The output member of a robot reducer (5,000 a year) turns in a 180 × 22 mm bearing lying 20 to 42 mm below its output face, under a 204 mm seal lip at 16.5 mm, and passes up to 7,840 N m. At radius 52.5 mm and 60, 180 and 300 degrees it holds 47 mm bearing cups, 25.5 to 37 mm deep, each backed by a 3.2 mm shim and a 1.75 mm bore ring, below 86.9 mm gears at 4.5 to 14.5 mm; a 42 mm shaft passes through the centre. It must join rigidly to an end plate 75 mm down, through openings at 0, 120 and 240 degrees, radius 37 to 85 mm and widening outward, in discs orbiting by 1.8 mm, and offers the arm a 110 H7 pilot, a 10 mm dowel hole at radius 78 and 0 degrees, M16 threads at radius 72, 11 degrees either side of each opening's middle, and M8 at radius 89, at 0, 20 and 30 degrees.

Posts, pockets and bearing seats in one stiff body suit ductile iron, sand-cast and then turned, milled and bored. The three posts are cast on, so only one joint, at the end plate, has to be screwed.

Each post runs from radius 40 to 82 mm and widens outward to fill the space between the cranks. That leaves 1.2 mm beyond the discs' orbit. It takes two M12 screws and one dowel. One dowel stands at radius 54 mm and the others at 51, so the plate fits one way only.

The cup bores are 46.97 mm, a press fit, because the torque reverses. They and the main seat are ground with the end plate screwed on, which lines up both ends of every crank.

The gear pockets are 90 mm across and 16 mm deep. They leave 4.5 mm of wall under the seal lip and only 1.6 mm beside the nearest M16 threads, the weak spot of this layout. A 47 mm passage clears the central shaft by at least 2.5 mm.

CAD program (CadQuery, mm):

```python
"""Carrier. The output face, from which the brief measures depths, is at z = 104 and looks up."""

from math import cos, radians, sin, tan
import cadquery as cq

SEAL_ID = 204
LAND_BOTTOM = 29
LAND_TOP = 62
PASSAGE_D = 47  # for the input gear
MAIN_ID = 180
MAIN_W = 22
TAPER_OD = 47
TAPER_W = 15
WASHER_T = 1.5
SHIM_T = 3.2
RING_T, RING_GROOVE_D, RING_GROOVE_W = 1.75, 49.5, 1.85  # DIN 472
MAIN_SEAT = MAIN_ID + 0.03
CUP_BORE = TAPER_OD - 0.03  # N6: the cups carry the output torque both ways, so they sit without play
SEAT_RELIEF = 2
RELIEF_DEPTH = 0.3
UPPER_CONE_Z = LAND_TOP + WASHER_T
UPPER_RING_Z = UPPER_CONE_Z + TAPER_W + SHIM_T
UPPER_GROOVE_TOP = UPPER_RING_Z + RING_T
FACE_Z, FACE_D, SEAL_TRACK_TOP = 104, 202, 94
SHOULDER_Z = LAND_TOP + MAIN_W
PILOT_D, PILOT_Z, PILOT_RELIEF, WELL_D = 110, 99, 1.3, 100  # H7, locates the arm
POCKET_D, POCKET_Z = 90, 88  # floor
POCKET_BREAK = 0.3  # on the pockets' rims, which the fitter's hand meets
BIG_THREAD, BIG_R, BIG_ANGLES, BIG_DEPTH = 16, 72, (-11, 11), 24
SMALL_THREAD, SMALL_R, SMALL_ANGLES, SMALL_DEPTH = 8, 89, (-30, -20, 0, 20, 30), 14
DOWEL_D, ARM_DOWEL_R, ARM_DOWEL_DEPTH = 10, 78, 14
LAND_ANGLES, CRANK_ANGLES = (0, 120, 240), (60, 180, 300)
POST_INNER, POST_INNER_HALF, POST_R, POST_HALF_ANGLE, POST_CORNER = 40, 10, 82, 32, 7
SCREW_D = 12
SCREW_X = 66
SCREW_Y = 18
SCREW_DEPTH = 24
POST_DOWEL_RADII = (54, 51, 51)
POST_DOWEL_DEPTH = 16
POST_DOWEL_HOLE = DOWEL_D - 0.02
PITCH = {8: 1.25, 10: 1.5, 12: 1.75, 16: 2}  # ISO metric coarse
TAP_DRILL = {8: 6.8, 10: 8.5, 12: 10.2, 16: 14}
MOUTH, DRILL_POINT = 0.5, 140  # chamfer on holes; carbide drills
MODULE = 1.25
INPUT_TEETH = 16
GEAR_TEETH = 68
CRANK_R = MODULE * (INPUT_TEETH + GEAR_TEETH) / 2
CARRIER_OUTLINE = [
    (PASSAGE_D, LAND_TOP, 0.5), (MAIN_SEAT, LAND_TOP, 1), (MAIN_SEAT, SHOULDER_Z, 0), (SEAL_ID, SHOULDER_Z, 0.5),
    (SEAL_ID, SEAL_TRACK_TOP, 0), (FACE_D, SEAL_TRACK_TOP + 2, 0), (FACE_D, FACE_Z, 1), (PILOT_D, FACE_Z, 1), (PILOT_D, PILOT_Z, 0),
    (WELL_D, PILOT_Z, 0.5), (WELL_D, POCKET_Z, 0), (PASSAGE_D, POCKET_Z, 0.5)]


def polar(r, angle):
    return r * cos(radians(angle)), r * sin(radians(angle))


def on_lands(points):
    """Points of the first land, on all three."""
    return [(x * cos(radians(a)) - y * sin(radians(a)), x * sin(radians(a)) + y * cos(radians(a))) for a in LAND_ANGLES for x, y in points]


CRANKS_AT = [polar(CRANK_R, a) for a in CRANK_ANGLES]
BIG_AT = on_lands([polar(BIG_R, a) for a in BIG_ANGLES])
SMALL_AT = on_lands([polar(SMALL_R, a) for a in SMALL_ANGLES])
SCREWS_AT = on_lands([(SCREW_X, -SCREW_Y), (SCREW_X, SCREW_Y)])
DOWELS_AT = [polar(r, a) for r, a in zip(POST_DOWEL_RADII, LAND_ANGLES)]


def chamfered(outline):
    """The outline's points as (radius, height), with its chamfers cut."""
    corners, points = [cq.Vector(d / 2, z) for d, z, _ in outline], []
    for k, (corner, (*_, size)) in enumerate(zip(corners, outline)):
        neighbours = corners[k - 1], corners[(k + 1) % len(corners)]
        points += [corner + (n - corner).normalized() * size for n in neighbours] if size else [corner]
    return [(p.x, p.y) for p in points]


def half_section(outline):
    return cq.Workplane("XZ").polyline(chamfered(outline)).close()


def pilot(d, depth, tapped):
    """Diameter and full depth of the drill that goes before the tap or reamer."""
    return (TAP_DRILL[d], depth + 2 * PITCH[d]) if tapped else (round(d - 0.3, 1), depth + 1)


def blind_hole(d, depth, tapped=True):
    """A chamfered hole down from z = 0, ending in the drill's point."""
    core, floor = pilot(d, depth, tapped)
    point = core / 2 / tan(radians(DRILL_POINT / 2))
    return half_section([(0, 0, 0), (d + 2 * MOUTH, 0, 0), (d, -MOUTH, 0), (d, -depth, 0), (core, -depth, 0), (core, -floor, 0), (0, -floor - point, 0)]).revolve()


def through_hole(d, bottom, top, mouth=MOUTH):
    """A hole with both mouths chamfered."""
    return half_section([(0, bottom, 0), (d + 2 * mouth, bottom, 0), (d, bottom + mouth, 0), (d, top - mouth, 0), (d + 2 * mouth, top, 0), (0, top, 0)]).revolve()


def gear_pocket():
    """The room for one spur gear, with its rim broken."""
    return half_section([(0, POCKET_Z, 0), (POCKET_D, POCKET_Z, 0), (POCKET_D, FACE_Z - POCKET_BREAK, 0), (POCKET_D + 2 * POCKET_BREAK, FACE_Z, 0), (0, FACE_Z, 0)]).revolve()


def flat_ring(bore, d, t, z=0):
    return cq.Workplane("XY", origin=(0, 0, z)).circle(d / 2).circle(bore / 2).extrude(t)


def relief(d, z, width):
    """A groove in the seat of diameter d, from z upward."""
    return flat_ring(d - 2 * RELIEF_DEPTH, d + 2 * RELIEF_DEPTH, width, z)


def first_post():
    """The first post."""
    x, y = polar(POST_R, POST_HALF_ANGLE)
    return (
        cq.Workplane("XY", origin=(0, 0, LAND_BOTTOM))
        .moveTo(x, y)
        .lineTo(POST_INNER, POST_INNER_HALF)
        .lineTo(POST_INNER, -POST_INNER_HALF)
        .lineTo(x, -y)
        .threePointArc((POST_R, 0), (x, y))
        .close()
        .extrude(LAND_TOP - LAND_BOTTOM)
        .edges("|Z")
        .fillet(POST_CORNER)
    )


carrier = (
    half_section(CARRIER_OUTLINE)
    .revolve()
    .cut(relief(MAIN_ID, SHOULDER_Z - SEAT_RELIEF, SEAT_RELIEF))
    .cut(relief(PILOT_D, PILOT_Z, PILOT_RELIEF))
)

post = first_post()
for angle in LAND_ANGLES:
    carrier = carrier.union(post.rotate((0, 0, 0), (0, 0, 1), angle))

pocket, bore = gear_pocket(), through_hole(CUP_BORE, LAND_TOP, POCKET_Z)
groove = cq.Workplane("XY", origin=(0, 0, UPPER_GROOVE_TOP - RING_GROOVE_W)).circle(RING_GROOVE_D / 2).extrude(RING_GROOVE_W)
for x, y in CRANKS_AT:
    for tool in (pocket, bore, groove):
        carrier = carrier.cut(tool.translate((x, y, 0)))

output_holes = (blind_hole(BIG_THREAD, BIG_DEPTH), BIG_AT), (blind_hole(SMALL_THREAD, SMALL_DEPTH), SMALL_AT), (blind_hole(DOWEL_D, ARM_DOWEL_DEPTH, False), [(ARM_DOWEL_R, 0)])
for hole, places in output_holes:
    for x, y in places:
        carrier = carrier.cut(hole.translate((x, y, FACE_Z)))

for hole, places in (blind_hole(SCREW_D, SCREW_DEPTH), SCREWS_AT), (blind_hole(POST_DOWEL_HOLE, POST_DOWEL_DEPTH, False), DOWELS_AT):
    upward = hole.rotate((0, 0, 0), (1, 0, 0), 180)
    for x, y in places:
        carrier = carrier.cut(upward.translate((x, y, LAND_BOTTOM)))

result = carrier
```
